- Centres a milling saw on its spindle and turns it.
- Datum: the spindle's shoulder, outboard positive.
- Spindle: a 24 mm square with its corners turned to 30 mm, from -11.5 to 0; then a 21.98 mm arbor.
- Saw: 4 mm thick, bore 30 mm, two 7 mm holes on a 42 mm circle. Its inboard face must lie at +4 mm.
- A loose collar with a 22 mm bore presses on the saw's outboard face, under a nut.
- Two bought hardened pins, 6 × 14 mm, enter the saw's holes.
- A fixed bracket ends at -13 mm.
- The fitter must be able to hold the spindle here while turning the nut.
- Torque: 205 N m, 410 in a stall.
- Chips and water. 200 a year.

A stall puts 410 N m through two pins 21 mm from the axis, 9.8 kN on each. I choose 42CrMo4, turned first and then milled.

The square socket is 24.05 mm across and 11 mm deep, with its floor on the spindle's shoulder. Its corner radii of 2.8 mm clear the spindle's turned corners. With the pressure rising toward the edges of the flats, the stall gives about 350 MPa there, which this steel bears.

The body is 56 mm across and 15 mm long, which puts the saw at +4 mm. A 29.98 mm pilot centres the saw. It is 3.5 mm long, half a millimetre less than the saw's thickness, so the collar clamps the saw and not the pilot. The pin holes are 6 N7, 5.984 to 5.996 mm, and the model has them at 5.99 mm. The pins measure 6.004 to 6.012 mm, so the holes grip every pin by at least 0.008 mm. Holes of 5.97 mm would be too tight: an interference of 0.034 mm or more strains the steel round the pins past its yield.

Two flats, 50 mm apart, take a spanner. They lie a quarter turn from the pins and stop 4 mm short of the saw, where the supporting face stays round. From the bracket to the flats' outboard end there are only 13 mm, and most forged spanners of this size are thicker, so the fitter needs a flat one, 10 mm thick.

The model, in CadQuery:

```python
"""Drive flange. It sits on the spindle's square, centres the saw and turns it by two pins.
z points outboard; the spindle's shoulder, the datum, lies at z = 170."""

import cadquery as cq

SLIP = 0.02
RUN = 0.05
EDGE = 0.5
ARBOR_D = 22
ARBOR_FROM = 170
SQUARE, SQUARE_L, DRIVE_D, DRIVE_FLATS = 24, 11, 56, 50  # the square that turns the drive flange, and the flats that hold it against the nut
BLADE_T = 4
BLADE_Y = 174
BLADE_BORE = 30
BLADE_PIN_R = 21
PRESS_PIN_HOLE = 5.99  # the middle of 6 N7, for pins ground to m6

DRIVE_FROM = ARBOR_FROM - SQUARE_L
DRIVE_PINS = [(BLADE_PIN_R, 0), (-BLADE_PIN_R, 0)]
DRIVE_END = BLADE_Y + BLADE_T - 0.5


def square_socket():
    return (
        cq.Workplane("XY", origin=(0, 0, DRIVE_FROM))
        .rect(SQUARE + RUN, SQUARE + RUN)
        .extrude(SQUARE_L)
        .edges("|Z")
        .fillet(2.8)
    )


def flats(across, start, length):
    """Two flats square to y, as solids to subtract."""
    return (
        cq.Workplane("XY", origin=(0, 0, start))
        .pushPoints([(0, across / 2 + 10), (0, -across / 2 - 10)])
        .rect(80, 20)
        .extrude(length)
    )


pin_holes = (
    cq.Workplane("XY", origin=(0, 0, DRIVE_FROM))
    .pushPoints(DRIVE_PINS)
    .circle(PRESS_PIN_HOLE / 2)
    .extrude(BLADE_Y - DRIVE_FROM)
)

flange = (
    cq.Workplane("XY", origin=(0, 0, DRIVE_FROM))
    .circle(DRIVE_D / 2)
    .extrude(BLADE_Y - DRIVE_FROM)
    .edges("%CIRCLE")
    .chamfer(EDGE)
    .faces(">Z")
    .workplane(origin=(0, 0, BLADE_Y))
    .circle((BLADE_BORE - SLIP) / 2)
    .extrude(DRIVE_END - BLADE_Y)
    .faces(">Z")
    .workplane(origin=(0, 0, DRIVE_END))
    .hole(ARBOR_D)
    .faces(">Z")
    .edges()
    .chamfer(EDGE)
    .cut(square_socket())
    .cut(flats(DRIVE_FLATS, DRIVE_FROM, SQUARE_L))
    .cut(pin_holes)
)

result = flange
```
